This is the middle of a small VTOL aeroplane's fuselage. Datum in mm: x aft from the nose tip, y to starboard, z up from the floor.
- Nose section joins at x 264, rear section at x 604; both about 130 across.
- Wing roots at y ±90. Joiner 15.9 at x 424, z 236, with a stop ring 19 × 3 let into the starboard root; pin 8 at x 524, z 233; play 0.1.
- Wing lock screws M4 at x 506, z 233; floating sockets 36 × 10 at x 468, z 235.
- Top hatch x 325 to 585, 96 wide, held by an M3 screw at x 573 on a shelf at z 254; front hatch ends at x 290.
- Battery 88 wide, x 110 to 268, z 160 to 226; webs 1 mm behind it stop it.
- Avionics tray at z 146, M3 at x 351, 419 and 555, y ±32.
- Camera panel 82 × 70 at x 312, M3 72 × 28 apart.
- Battery socket 37 × 14 at x 300, z 238; 8 mm switch to starboard, x 322, z 200.
- Landing load 212 N.
- Showers must not reach the electronics.
- 60 a year.

Bores, bosses and seats point in every direction here, and 60 a year won't pay for a mould. Sintered PA12 makes them in one piece with the shell.

The skin is 1.4 mm. Frames 2.4 mm thick stand at the joiner and the rear pin, where the wings' loads enter. The joiner bears on at least 30 mm each side, so half of 212 N presses on 30 × 15.9 mm with only 0.2 MPa. Its bores and the pin's are reamed in line, because 0.1 mm of play is finer than sintering holds. The program draws them as sintered, at 15.5 and 7.6 mm; at their finished 16.0 and 8.1 mm they would leave the reamer nothing.

The wing stubs swell toward the body, which fairs the joint and gives room for locks and floating sockets. Round the top opening runs a gutter 3.6 mm wide. Four 3 mm drains lead its water out through the sides, past the electronics. At the front opening's aft edge, x 285 to 290, rain would creep over a flat 5 mm ledge and drip onto the battery plug. So a gutter 3.6 mm wide, its floor 4.5 mm under the skin, runs across that edge and down both sides to a 3 mm drain at each foot, let into the sill under the hatch's edge. A wall 1.2 mm thick ends it there and keeps the water out of the nose. The gutter's underside lies 5.7 mm under the skin, where a plain ledge's would lie 3.2, so the front hatch's designer is asked to set its tongue 2.5 mm lower to pass under it. A spigot 10 mm long aligns the nose while the adhesive sets. The M3 and M4 screws go into melted-in inserts, since nylon threads would wear.

The model, in CadQuery:

```python
"""Centre section."""

import math
import cadquery as cq

HULL = [  # x, half width, belly, back, fullness above and below, height of the widest line
    (0, 3, 180, 186, 2, 2, 183),
    (10, 12, 173, 196, 2, 2, 184),
    (30, 25, 164, 212, 2.1, 2.1, 186),
    (60, 39, 154, 227, 2.2, 2.4, 189),
    (110, 53, 142, 243, 2.4, 2.8, 193),
    (160, 61, 134, 253, 2.6, 3, 195),
    (220, 66, 130, 260, 2.9, 3, 196),
    (290, 67, 129, 262, 3.3, 3, 197),
    (450, 67, 129, 263, 3.6, 3, 197),
    (590, 64, 131, 263, 3.6, 3, 199),
    (700, 57, 141, 261, 3.5, 3, 203),
    (835, 46, 158, 257, 3.3, 3, 209),
    (950, 37, 174, 253, 3, 3, 215),
    (1020, 31, 184, 250, 2.9, 2.9, 218),
    (1078, 26, 192, 246, 2.8, 2.8, 220),
]
WALL, RIM = 1.4, 3.2  # skin; depth of hatch rims and spigots
SEAMS = (264, 604, 835)  # between nose, centre, rear and tail section
LAP, BOND = 10, 0.15  # length of a section's spigot, and the bond line round it
FIT = 0.3  # play of what slides or is bonded into a sintered seat
FRAME, FRAME_DEPTH = 2.4, 6
SILL_Z, CANOPY_X, CANOPY_R = 211, (36, 290), (6, 24)  # the front hatch
HATCH_X, HATCH_W, HATCH_R, HATCH_Z = (325, 585), 96, 14, 240  # the top hatch
LEDGE = 5
GUTTER_W, GUTTER_FLOOR, GUTTER_WALL = 3.6, 4.5, 1.2  # it runs all round under the top hatch's edge, and under the front hatch's aft edge; each hatch rests on its inner wall
DRAIN_D, DRAIN_AT, DRAIN_FALL, DRAIN_L = 3, (46.5, 250.5), 12, 18  # from the top gutter's four low corners out through the sides: y and z of the inner end
FOOT_DRAIN = (268, 62.8, 211)  # inner end of the drain at each foot of the front gutter, let into the sill
HATCH_SCREW_X = 573
HATCH_SHELF_Z = 254
NOTCH, NOTCH_DEPTH, NOTCH_X = (14, 6), 2.2, (70, 560)  # for a fingernail, to starboard of each hatch
SWITCH_AT, SWITCH_D, SWITCH_WALL = (322, 65.5, 200), 8, 4  # arming switch, to starboard
BATTERY = (158, 88, 66)
BATTERY_X = 189
STOP_T, STOP_Y, STOP_Z, STOP_GAP = 3, 33, 178, 1  # webs ahead of and behind the battery
ARCH_X = 300
MAIN_Z = 238
MAIN_PLUG = (37, 14)
MAIN_HOLES = 47
TRAY_Z = 146
BOARD_X = 385
BOARD_HOLES = (68, 64)
TRAY_SCREWS = [(555, y) for y in (32, -32)]
BOARD_POSTS = [(BOARD_X + i * BOARD_HOLES[0] / 2, j * BOARD_HOLES[1] / 2) for i in (-1, 1) for j in (1, -1)]
HALF_SPAN, ROOT_Y = 1200, 90
WING_LE, WING_Z = 364, 226
ROOT_CHORD, WING_TAPER, WING_RISE = 226, 0.043, 0.0034  # chord lost and height gained for each mm of span
TIP_Y, TIP_RAKE, TIP_SWEEP, TIP_LIFT = 1080, 95, 8, 5  # where the tip begins; how far its edges run aft, and its point rises
CAMBER, THICKNESS, TRAILING_EDGE = 0.04, 0.12, 1
SPAR_X = 424
SPAR_Z = 236
JOINER_D = 15.9
JOINER_STOP, ROOT_PLAY = (19, 3), 0.1  # a ring on the joiner, shut in by the right wing; play of joiner and rear pin in the fuselage's reamed bores
ROOT_BOSS = 34
REAMING = 0.5  # what the sintered bores of joiner and rear pin leave for the reamer; 0 draws them finished
PIN_X = 524
PIN_Z = 233
PIN_D = 8
WING_PLUG, WING_PLUG_X, WING_PLUG_Z, PLUG_L = (36, 10), 468, 235, 10
FLOAT, SOCKET_EARS, EAR_SCREW = 0.5, 48, (4, 6, 3, 7, 7, 3)  # the wing's socket floats so far each way on two shoulder screws
SOCKET_DEPTH = PLUG_L + 0.2
LOCK_X, LOCK_Z, LOCK_SEAT, LOCK_BOSS = 506, 233, 75, 10  # a captive thumb screw draws each root rib onto the fuselage; y of its shoulder
LOCK_THREAD = (4, 6)
LOCK_ROOM = LOCK_THREAD[1] + 0.5  # the thread draws back into this when the wing is off
THRUST_Z = 220
PAN_X = 312
BELLY_PANEL, BELLY_SCREWS, BELLY_PAD = (82, 70, 8), (72, 28), (8, 128.6, 131)  # the flush panel that the gimbal comes off with; its screws; their pads
ISOLATOR_PITCH, ISOLATOR_Z, ISOLATOR = 45, 134, (12, 9)  # hollow damper balls: under the gimbal's 0.27 kg they sag 0.55 and ring at 21 Hz
ISOLATOR_BOSS = 14
PLATE_Z = ISOLATOR_Z + ISOLATOR[1]


def section(x, half, z0, z1, above, below, mid):
    """The fuselage's outline across x: two superellipses that meet at the widest line."""
    edges = []
    for high, power in ((z1 - mid, above), (z0 - mid, below)):
        turns = [k * math.pi / 400 for k in range(401)]
        rise = [abs(math.sin(t)) ** (2 / power) if 0 < k < 400 else 0 for k, t in enumerate(turns)]
        fine = [cq.Vector(x, half * math.copysign(abs(math.cos(t)) ** (2 / power), math.cos(t)), mid + high * r) for t, r in zip(turns, rise)]
        run = [0]
        for a, b in zip(fine, fine[1:]):
            run.append(run[-1] + (b - a).Length)
        points = [fine[0]]
        for k in range(1, 12):
            s = run[-1] * k / 12
            i = sum(r <= s for r in run) - 1
            points.append(fine[i] + (fine[i + 1] - fine[i]) * ((s - run[i]) / (run[i + 1] - run[i])))
        points.append(fine[-1])
        ways = [cq.Vector(0, 0, way * high).normalized() * (run[-1] / 12) for way in (1, -1)]
        edges.append(cq.Edge.makeSpline(points, tangents=ways, parameters=list(range(13)), scale=False))
    return cq.Wire.assembleEdges(edges)


def between(rows, x):
    """The row at x, on smooth curves that pass through the given rows and never overshoot them."""
    rates = [[(v - u) / (b[0] - a[0]) for u, v in zip(a, b)] for a, b in zip(rows, rows[1:])]
    slopes = [rates[0], *([2 * p * q / (p + q) if p * q > 0 else 0 for p, q in zip(a, b)] for a, b in zip(rates, rates[1:])), rates[-1]]
    k = min(max(sum(r[0] <= x for r in rows) - 1, 0), len(rows) - 2)
    h = rows[k + 1][0] - rows[k][0]
    t = (x - rows[k][0]) / h
    return [(1 + 2 * t) * (1 - t) ** 2 * a + t * (1 - t) ** 2 * h * p + t * t * (3 - 2 * t) * b + t * t * (t - 1) * h * q for a, b, p, q in zip(rows[k], rows[k + 1], slopes[k], slopes[k + 1])]


def hull_row(x, inset=0.0):
    """The fuselage's row at x, so far under its skin."""
    row, ahead, behind = between(HULL, x), between(HULL, x - 0.5), between(HULL, x + 0.5)
    half, z0, z1 = (row[i] + way * inset * math.hypot(1, behind[i] - ahead[i]) for i, way in ((1, -1), (2, 1), (3, -1)))
    return (x, half, z0, z1, *row[4:])


def crowded(count):
    """Shares from 0 to 1 that stand closer at both ends, which keeps a loft fair there."""
    return [(k / count + math.sin(math.pi * k / count / 2) ** 2) / 2 for k in range(count + 1)]


def hull(x0, x1, inset=0.0):
    """The fuselage from x0 to x1 as a solid; its sections stand closer toward the nose."""
    a, b = math.sqrt(x0 + 6), math.sqrt(x1 + 6)
    shares = crowded(max(round((b - a) / 0.6), 2))
    return cq.Solid.makeLoft([section(*hull_row((a + (b - a) * share) ** 2 - 6, inset)) for share in shares])


def foil_point(shape, share, side, inset=0.0):
    """x and z on a NACA four-digit section, at a share of its chord, above (1) or below (-1), so far under the skin."""
    le, chord, z, camber, thickness = shape

    def at(root):
        s = root * root
        mean = camber * (1 - ((s - 0.4) / (0.4 if s < 0.4 else 0.6)) ** 2)
        half = 5 * thickness * (0.2969 * abs(root) - 0.126 * s - 0.3516 * s**2 + 0.2843 * s**3 - 0.1036 * s**4)
        return le + s * chord, z + chord * mean + math.copysign(chord * half + s * TRAILING_EDGE / 2, root)

    root = side * math.sqrt(share)
    (x, z0), (xa, za), (xb, zb) = at(root), at(root - 1e-4), at(root + 1e-4)
    step = math.hypot(xb - xa, zb - za)
    return x + inset * (zb - za) / step, z0 - inset * (xb - xa) / step


def foil(y, shape, inset=0.0, last=1.0):
    """A closed aerofoil across y; last cuts it off at that share of the chord."""
    sides = [[cq.Vector(x, y, z) for x, z in (foil_point(shape, last * (k / 10) ** 2, side, inset) for k in range(11))] for side in (1, -1)]
    nose = (sides[0][1] - sides[1][1]) * 0.5
    curves = [
        cq.Edge.makeSpline(p, tangents=[nose * side, (p[-1] * 3 - p[-2] * 4 + p[-3]) * 0.5], parameters=list(range(11)), scale=False)
        for p, side in zip(sides, (1, -1))
    ]
    return cq.Wire.assembleEdges([*curves, cq.Edge.makeLine(sides[0][-1], sides[1][-1])])


def wing_shape(y):
    """Leading edge, chord, height, camber and thickness of the wing at y."""
    t = max(y - TIP_Y, 0) / (HALF_SPAN + 0.5 - TIP_Y)
    rake = 1 - math.sqrt(1 - t * t)
    le, te = WING_LE + TIP_RAKE * rake, WING_LE + ROOT_CHORD - WING_TAPER * (y - ROOT_Y) + TIP_SWEEP * t**3
    return le, te - le, WING_Z + WING_RISE * (y - ROOT_Y) + TIP_LIFT * t**3, CAMBER * (1 - 0.5 * rake), THICKNESS * (1 - 0.6 * rake)


def root_fairing(shape, y0, y1, ahead, behind, swell, sink, inset=0.0, last=1.0):
    """The stub that carries a wing or tail panel: its section grows from the joint at y1 toward the fuselage."""
    wires = []
    for k in range(6):
        y, grow = y1 - inset * 2 + (y0 - y1 + inset * 2) * k / 5, (k / 5) ** 2
        le, chord, z, camber, thickness = shape(y)
        wires.append(foil(y, (le - ahead * grow, chord + (ahead + behind) * grow, z - sink * grow, camber, thickness * (1 + swell * grow)), inset, last))
    return cq.Solid.makeLoft(wires)


WING_ROOT = (wing_shape, 50, ROOT_Y, 14, 6, 0.5, 7)  # the fairings: from, to, growth ahead and behind, swell, sink


def frame(x, depth=FRAME_DEPTH):
    """A ring frame at x, oversize outside: the skin trims it."""
    opening = cq.Face.makeFromWires(section(x - FRAME / 2, *hull_row(x, depth)[1:]))
    return (
        cq.Workplane("YZ", origin=(x - FRAME / 2, 0, THRUST_Z))
        .rect(300, 300)
        .extrude(FRAME)
        .cut(cq.Solid.extrudeLinear(opening, cq.Vector(FRAME, 0, 0)))
    )


def canopy_zone(grow):
    """All that lies within the front hatch's outline, seen from the side."""
    return (
        cq.Workplane(origin=(CANOPY_X[0] - grow, -100, SILL_Z - grow))
        .box(CANOPY_X[1] - CANOPY_X[0] + 2 * grow, 200, 100, centered=False)
        .edges("|Y and <Z and <X")
        .fillet(CANOPY_R[0] + grow)
        .edges("|Y and <Z and >X")
        .fillet(CANOPY_R[1] + grow)
    )


def hatch_zone(grow):
    """The same for the top hatch, seen from above."""
    return (
        cq.Workplane(origin=(sum(HATCH_X) / 2, 0, HATCH_Z))
        .box(HATCH_X[1] - HATCH_X[0] + 2 * grow, HATCH_W + 2 * grow, 50, centered=(True, True, False))
        .edges("|Z")
        .fillet(HATCH_R + grow)
    )


def belly_zone(grow):
    """The same for the gimbal's panel, seen from below."""
    long, wide, radius = BELLY_PANEL
    return (
        cq.Workplane(origin=(PAN_X, 0, TRAY_Z - 30))
        .box(long + 2 * grow, wide + 2 * grow, 30, centered=(True, True, False))
        .edges("|Z")
        .fillet(radius + grow)
    )


def battery_stops():
    """Two webs behind the battery that take its weight in a hard stop; the skin trims them."""
    return (
        cq.Workplane(origin=(BATTERY_X + BATTERY[0] / 2 + STOP_GAP, STOP_Y, STOP_Z - 60))
        .box(STOP_T, 50, 60, centered=False)
        .mirror("XZ", union=True)
    )


def nail_notch(x, edge):
    """A dent across a hatch's edge, deeper than the hatch is thick."""
    return (
        cq.Workplane(origin=(x, edge, HATCH_Z + 30))
        .box(*NOTCH, 80)
        .edges("|Z")
        .fillet(2)
        .cut(hull(x - NOTCH[0], x + NOTCH[0], NOTCH_DEPTH))
    )


def on_root(x, z):
    """A workplane on the starboard wing joint that looks inboard."""
    return cq.Workplane("XZ", origin=(x, ROOT_Y, z))


start, end = SEAMS[:2]
stub, hollow = root_fairing(*WING_ROOT), root_fairing(*WING_ROOT, WALL, 0.86)
fall = math.radians(DRAIN_FALL)
outward = (0, math.cos(fall), -math.sin(fall))
drains = cq.Workplane(cq.Plane((0, *DRAIN_AT), (1, 0, 0), outward)).pushPoints([(x, 0) for x in (HATCH_X[0] + HATCH_R + 4, HATCH_X[1] - HATCH_R - 4)])
feet = cq.Workplane(cq.Plane(FOOT_DRAIN, (1, 0, 0), outward))
pocket = (SOCKET_EARS + EAR_SCREW[4] + 2 * FLOAT + FIT, WING_PLUG[1] + 2 * FLOAT + FIT)
tray = cq.Workplane(origin=(0, 0, TRAY_Z)).pushPoints(BOARD_POSTS + TRAY_SCREWS)

fittings = (
    frame(SPAR_X)
    .union(frame(PIN_X))
    .union(cq.Workplane(origin=(ARCH_X, 0, MAIN_Z + 20)).box(FRAME, 160, 60, centered=(False, True, True)))
    .union(cq.Workplane(origin=(ARCH_X, 0, MAIN_Z)).box(9, MAIN_HOLES + 8, MAIN_PLUG[1] + 4, centered=(False, True, True)))
    .union(on_root(SPAR_X, SPAR_Z).circle(JOINER_D / 2 + 3).extrude(ROOT_BOSS).mirror("XZ", union=True))
    .union(on_root(PIN_X, PIN_Z).circle(PIN_D / 2 + 2.5).extrude(ROOT_BOSS).mirror("XZ", union=True))
    .union(on_root(LOCK_X, LOCK_Z).circle(LOCK_BOSS / 2).extrude(ROOT_Y - LOCK_SEAT).mirror("XZ", union=True))
    .union(drains.circle(DRAIN_D / 2 + GUTTER_WALL).extrude(DRAIN_L).mirror("XZ", union=True))
    .union(feet.workplane(offset=-GUTTER_WALL).circle(DRAIN_D / 2 + GUTTER_WALL).extrude(DRAIN_L).mirror("XZ", union=True))
    .union(on_root(WING_PLUG_X, WING_PLUG_Z).rect(pocket[0] + 2.4, pocket[1] + 2.4).extrude(SOCKET_DEPTH + 1.5).mirror("XZ", union=True))
    .union(on_root(WING_PLUG_X, WING_PLUG_Z).rarray(SOCKET_EARS, 1, 2, 1).circle(4.2).extrude(SOCKET_DEPTH + EAR_SCREW[3] + 2.5).mirror("XZ", union=True))
    .union(tray.circle(4.2).extrude(-20))
    .union(cq.Workplane(origin=(PAN_X, 0, BELLY_PAD[2] + 6.5)).rarray(*BELLY_SCREWS, 2, 2).circle(5.5).extrude(-10))
    .union(cq.Workplane("XZ", origin=(SWITCH_AT[0], SWITCH_AT[1] + SWITCH_WALL, SWITCH_AT[2])).circle(8).extrude(2 * SWITCH_WALL))
    .union(battery_stops())
)

room = (
    cq.Workplane(obj=hull(start + FRAME, end + 1, WALL))
    .union(hollow)
    .union(hollow.mirror("XZ"))
    .union(hull(start - LAP - 1, start + FRAME + 1, RIM))
    .cut(canopy_zone(LEDGE).union(hatch_zone(LEDGE)).union(belly_zone(RIM)).cut(hull(start - 2, end + 2, RIM)))
    .cut(canopy_zone(GUTTER_WALL).union(hatch_zone(GUTTER_WALL)).cut(hull(start - 2, end + 2, GUTTER_FLOOR + GUTTER_WALL)))
    .cut(fittings)
)

spigot = cq.Workplane(obj=hull(start - LAP, start + 1, WALL + BOND)).intersect(
    cq.Workplane(origin=(start - 20, -100, SILL_Z - LEDGE - 102)).box(40, 200, 100, centered=False)
)
gutter_floor = hull(start - 2, end + 2, GUTTER_FLOOR)
centre = (
    cq.Workplane(obj=hull(start, end))
    .union(stub)
    .union(stub.mirror("XZ"))
    .union(spigot)
    .cut(room)
    .cut(canopy_zone(0).union(hatch_zone(0)).union(belly_zone(0)).cut(hull(start - 2, end + 2, WALL + 0.1)))
    .cut(canopy_zone(-LEDGE))
    .cut(hatch_zone(-LEDGE))
    .cut(hatch_zone(0).cut(hatch_zone(-GUTTER_W)).cut(gutter_floor))
    .cut(canopy_zone(0).cut(canopy_zone(-GUTTER_W)).cut(gutter_floor).cut(hull(start - 1, start + GUTTER_WALL, -1)))  # a wall shuts it off from the nose
    .cut(drains.circle(DRAIN_D / 2).extrude(DRAIN_L).mirror("XZ", union=True))
    .cut(feet.circle(DRAIN_D / 2).extrude(DRAIN_L).mirror("XZ", union=True))
    .cut(nail_notch(NOTCH_X[1], HATCH_W / 2 + 0.5))
)

# shelf for the top hatch's screw
centre = (
    centre.union(cq.Workplane(origin=(HATCH_SCREW_X - 5, 0, HATCH_SHELF_Z - 6.5)).box(20, 12, 6.5, centered=(False, True, False)))
    .union(cq.Workplane(origin=(HATCH_SCREW_X + 12, 0, HATCH_SHELF_Z)).box(3, 12, 6.5, centered=(False, True, False)))
    .cut(cq.Workplane(origin=(HATCH_SCREW_X, 0, HATCH_SHELF_Z)).circle(2).extrude(-5))  # for an M3 insert
)

# wing joints
centre = (
    centre.cut(on_root(SPAR_X, SPAR_Z).workplane(offset=-1).circle((JOINER_D + ROOT_PLAY - REAMING) / 2).extrude(2 * (ROOT_Y + 1)))
    .cut(on_root(PIN_X, PIN_Z).workplane(offset=-1).circle((PIN_D + ROOT_PLAY - REAMING) / 2).extrude(2 * (ROOT_Y + 1)))
    .cut(
        cq.Workplane(origin=(WING_PLUG_X, 0, WING_PLUG_Z))
        .box(WING_PLUG[0], 2 * (ROOT_Y + 1), WING_PLUG[1])
        .edges("|Y")
        .fillet(1.5)
    )
    .cut(on_root(LOCK_X, LOCK_Z).circle(LOCK_THREAD[0] / 2 + 0.25).extrude(ROOT_Y - LOCK_SEAT + 1).mirror("XZ", union=True))
    .cut(on_root(LOCK_X, LOCK_Z).circle(LOCK_BOSS / 2 - 2).extrude(LOCK_ROOM).mirror("XZ", union=True))
    .cut(on_root(LOCK_X, LOCK_Z).circle(2.5).extrude(LOCK_ROOM + LOCK_THREAD[1] + 1).mirror("XZ", union=True))  # for an M4 insert
    .cut(on_root(SPAR_X, SPAR_Z).circle(JOINER_STOP[0] / 2 + FIT).extrude(JOINER_STOP[1] + FIT))
    .cut(on_root(WING_PLUG_X, WING_PLUG_Z).rect(*pocket).extrude(SOCKET_DEPTH).mirror("XZ", union=True))
    .cut(on_root(WING_PLUG_X, WING_PLUG_Z).rarray(SOCKET_EARS, 1, 2, 1).circle(2).extrude(SOCKET_DEPTH + EAR_SCREW[3] + 1).mirror("XZ", union=True))  # for M3 inserts
)

# main plug, tray, gimbal and switch
centre = (
    centre.cut(
        cq.Workplane(origin=(ARCH_X, 0, MAIN_Z))
        .box(10, MAIN_PLUG[0] + 0.4, MAIN_PLUG[1] + 0.4, centered=(False, True, True))
        .edges("|X")
        .fillet(1.5)
    )
    .cut(cq.Workplane("YZ", origin=(ARCH_X, 0, MAIN_Z)).rarray(MAIN_HOLES, 1, 2, 1).circle(1.15).extrude(10))
    .cut(tray.circle(2).extrude(-6))  # for M3 inserts
    .cut(
        cq.Workplane(origin=(PAN_X, 0, PLATE_Z - 20))
        .box(ISOLATOR_PITCH + ISOLATOR_BOSS + 2 * FIT, ISOLATOR_PITCH + ISOLATOR_BOSS + 2 * FIT, 20, centered=(True, True, False))
        .edges("|Z")
        .fillet(ISOLATOR_BOSS / 2 + FIT)
    )  # the panel's four bosses centre it in here
    .cut(cq.Workplane(origin=(PAN_X, 0, BELLY_PAD[2])).rarray(*BELLY_SCREWS, 2, 2).circle(BELLY_PAD[0] / 2 + FIT).extrude(-5))
    .cut(cq.Workplane(origin=(PAN_X, 0, BELLY_PAD[2])).rarray(*BELLY_SCREWS, 2, 2).circle(2).extrude(5))  # for M3 inserts
    .cut(cq.Workplane("XZ", origin=(SWITCH_AT[0], SWITCH_AT[1] + 6, SWITCH_AT[2])).circle((SWITCH_D + FIT) / 2).extrude(12))
    .cut(cq.Workplane("XZ", origin=(SWITCH_AT[0], SWITCH_AT[1] + 4, SWITCH_AT[2])).circle(5.8).extrude(4))
)

result = centre
```
